On a firefighting drone, water leaves a hose swivel sideways and runs to a shut-off valve. This part is the short link between them. Distances count along its own line from the swivel's axis. The swivel head has a 40.2 mm socket that ends in a shoulder at 14 mm. The valve's threaded end piece has a 40.2 mm socket 12 mm deep, with its shoulder at 147 mm and an outside diameter of 46 mm. Both are 6061 aluminium with 32 mm waterways. The link carries 210 litres a minute at the working 10 bar and 300 at the highest, 20 bar, is tested at 30 bar, and takes the full end thrust when the valve shuts. The joints are never opened again. Sixty a year are needed.

Since the joints are permanent and both neighbours are 6061, I weld the pipe in and make it of the same alloy. It is a plain length of 40 mm tube, sawn to 133 mm so that it reaches from shoulder to shoulder.

The wall is the free choice. At 3 mm the hoop stress at 20 bar is 2 MPa × 34/6 = 11 MPa, and the shut valve pulls with 2 MPa × 908 mm² = 1.8 kN, or 5 MPa. Both are low enough for metal softened by welding. The wall also nearly equals the 2.9 mm of the end piece's socket, so both edges melt alike.

The 34 mm bore keeps the water below 4 m/s at 10 bar. At 20 bar it runs at 5.5 m/s, which costs less than 0.02 bar in so short a pipe. The pipe is hard anodised after welding, since the coating would spoil the weld.

The part in CadQuery (millimetres):

```python
"""Feed pipe. It lies along z, from its end in the swivel head: z = 0 is 14 mm from the swivel's axis."""

import cadquery as cq

PIPE_D = 40
FEED_WALL = 3
FEED_START = 14
FEED_END = 147

bore = PIPE_D - 2 * FEED_WALL
height = FEED_END - FEED_START

result = cq.Workplane("XY").circle(PIPE_D / 2).circle(bore / 2).extrude(height)
```
